- Purpose: cover the place where a tail boom leaves the top of a drone's wing, against air and rain.
- Datum: x from the boom's axis, y aft from the root's leading edge, z up from the wing's chord plane.
- Wing: upper skin at z 24 at y 122, falling to z 2 at the trailing edge, y 284. A 26 mm wide opening in it runs aft from y 176.
- Boom socket: 25 mm across, axis at z 5, ending at y 302. On it, at y 292, a bolt boss 15 mm across, with its nut and the bolt's end, reaches z 24.
- Boom: 20 mm, running aft from the socket.
- A propeller sweeps from y 332 aft, at about z 50.
- Air load: about 5 N of suction at 20 m/s.
- Volume: 120 a year, -10 to 40 °C.

Only air loads act here, so a thin shell is enough. It is curved both ways and must sit closely on a curved wing, and sintered PA12 gives both without a tool. The wall is 1.1 mm.

The fairing runs from y 122 to 309, so it covers the whole opening and the socket's end and still stops 23 mm ahead of the propeller. At the front it rises only 2 mm above the skin, then swells to 41 mm above the chord plane and, at the skin, 98 mm wide at y 190. It stays more than 30 mm high over the bolt boss, which clears the nut and the bolt's end.

Its lower edge is cut to the wing's own surface with 0.05 mm to spare, so it can be bonded wherever it meets the skin. Behind the trailing edge it is open below. A 21 mm wide slot in the rear end lets the 20 mm boom out with 0.5 mm on each side.

CAD program (build123d, mm):

```python
"""Boom fairing right."""

import functools
import math
from bisect import bisect
from build123d import *

SIDES = (1, -1)  # upper, lower
WING_Z = 280
WING_ROWS = [(0, 0, 292), (300, 2, 282), (950, 10, 222)]  # x, leading edge, chord
FOIL_THICK, FOIL_CAMBER, FOIL_EDGE = 0.12, 0.025, 1.7  # four-digit aerofoil; half of its blunt trailing edge
SHELL = 0.9
BOOM_X = 292
BOOM_Z = 285
TUBE_D = 20
SOCKET_END = 302
FAIRING_ROWS = [(122, 14, 26), (129, 34, 34), (148, 51, 40), (190, 57, 41), (230, 46, 39), (266, 35, 41), (292, 28, 36), (304, 23, 29), (309, 18, 22)]  # y, half width, top


def curve(points):
    return Edge.make_spline(points, parameters=[float(k) for k in range(len(points))])


def closed(edge, *corners):
    """A curve closed by straight lines through the corners."""
    chain = [edge @ 1, *corners, edge @ 0]
    return Wire([edge, *(Edge.make_line(a, b) for a, b in zip(chain, chain[1:]))])


def smooth(knots, rows, at):
    """The row at a place, on curves that pass through the given rows and never overshoot them."""
    steps = [b - a for a, b in zip(knots, knots[1:])]
    rates = [[(v - u) / h for u, v in zip(a, b)] for a, b, h in zip(rows, rows[1:], steps)]
    slopes = [rates[0], *([2 * p * q / (p + q) if p * q > 0 else 0 for p, q in zip(a, b)] for a, b in zip(rates, rates[1:])), rates[-1]]
    k = min(max(bisect(knots, at) - 1, 0), len(steps) - 1)
    t, h = (at - knots[k]) / steps[k], steps[k]
    return [(1 + 2 * t) * (1 - t) ** 2 * a + t * (1 - t) ** 2 * h * p + t * t * (3 - 2 * t) * b + t * t * (t - 1) * h * q
            for a, b, p, q in zip(rows[k], rows[k + 1], slopes[k], slopes[k + 1])]


def thickness_form(u):
    """Half thickness of a four-digit aerofoil of thickness 1."""
    return 5 * (0.2969 * math.sqrt(u) - 0.126 * u - 0.3516 * u ** 2 + 0.2843 * u ** 3 - 0.1036 * u ** 4)


def ordinate(u, chord, side):
    camber = (0.8 * u - u * u) / 0.16 if u < 0.4 else (0.2 + 0.8 * u - u * u) / 0.36
    return chord * (FOIL_CAMBER * camber + side * FOIL_THICK * thickness_form(u)) + side * FOIL_EDGE * u


def station(x):
    """Leading edge and chord of the wing at x."""
    a, b = WING_ROWS[:2] if x < WING_ROWS[1][0] else WING_ROWS[1:]
    return [u + (v - u) * (x - a[0]) / (b[0] - a[0]) for u, v in zip(a[1:], b[1:])]


def foil(x, lead, chord, side, inset=0, lift=0, droop=0, thicker=0):
    """The upper (1) or lower (-1) curve of the aerofoil, from nose to tail. thicker: more inset at both edges, and a little more under the crest."""
    points = []
    for u in ((k / 24) ** 2 for k in range(25)):
        a, b = max(u - 1e-4, 0), min(u + 1e-4, 1)
        along = Vector(0, (b - a) * chord, ordinate(b, chord, side) - ordinate(a, chord, side)).normalized() if u else Vector(0, 0, side)
        depth = inset + thicker * min(max((0.08 - u) / 0.035, side * 0.2 - abs(u - 0.35), 0), 1)
        points.append(Vector(x, lead + u * chord, lift - droop * u + ordinate(u, chord, side)) + Vector(0, along.Z, -along.Y) * side * depth)
    points[-1] = Vector(x, lead + chord - inset - thicker, points[-1].Z)
    return curve(points)


def foil_outline(x, lead, chord, inset=0, lift=0, droop=0):
    upper, lower = (foil(x, lead, chord, side, inset, lift, droop) for side in SIDES)
    return Wire([upper, Edge.make_line(upper @ 1, lower @ 1), lower])


def wing_stations(start, end):
    return [(x, *station(x)) for x in (start, *(r[0] for r in WING_ROWS[1:-1] if start < r[0] < end), end)]


def wing_body(start, end, inset=0):
    return Solid.make_loft([foil_outline(*row, inset) for row in wing_stations(start, end)], ruled=True)


@functools.cache
def fairing_body(inset=0):
    rows = [r[1:] for r in FAIRING_ROWS]
    knots = [r[0] for r in FAIRING_ROWS]
    wires = []
    for k in range(18):
        y = knots[0] + 2.5 * inset + (knots[-1] - knots[0] - 3.5 * inset) * (k / 17) ** 1.5
        (half, top), ahead = smooth(knots, rows, y), smooth(knots, rows, y + 1)
        half, top = (v - inset * math.hypot(1, w - v) for v, w in zip((half, top), ahead))
        turns = [math.pi * j / 12 for j in range(13)]
        wires.append(closed(curve([Vector(half * math.cos(t), y, (top + 6) * math.sin(t) - 6) for t in turns])))
    return Solid.make_loft(wires)


BOOM_RISE = BOOM_Z - WING_Z


@functools.cache
def make_boom_fairing_left():
    with BuildPart() as fairing:
        add(fairing_body())
        add(fairing_body(SHELL + 0.2), mode=Mode.SUBTRACT)
        split(bisect_by=Plane.XY.offset(FOIL_EDGE + 0.5))
        add(Pos(-BOOM_X, 0, 0) * wing_body(BOOM_X - 80, BOOM_X + 80, -0.05), mode=Mode.SUBTRACT)
        with BuildSketch(Plane.XZ.offset(-SOCKET_END)):
            with Locations((0, BOOM_RISE - 10)):
                SlotCenterToCenter(20, TUBE_D + 1, rotation=90)
        extrude(amount=-20, mode=Mode.SUBTRACT)
    return fairing.part


left = make_boom_fairing_left()

with BuildPart() as right:
    add(left.mirror(Plane.YZ))

result = right.part
```
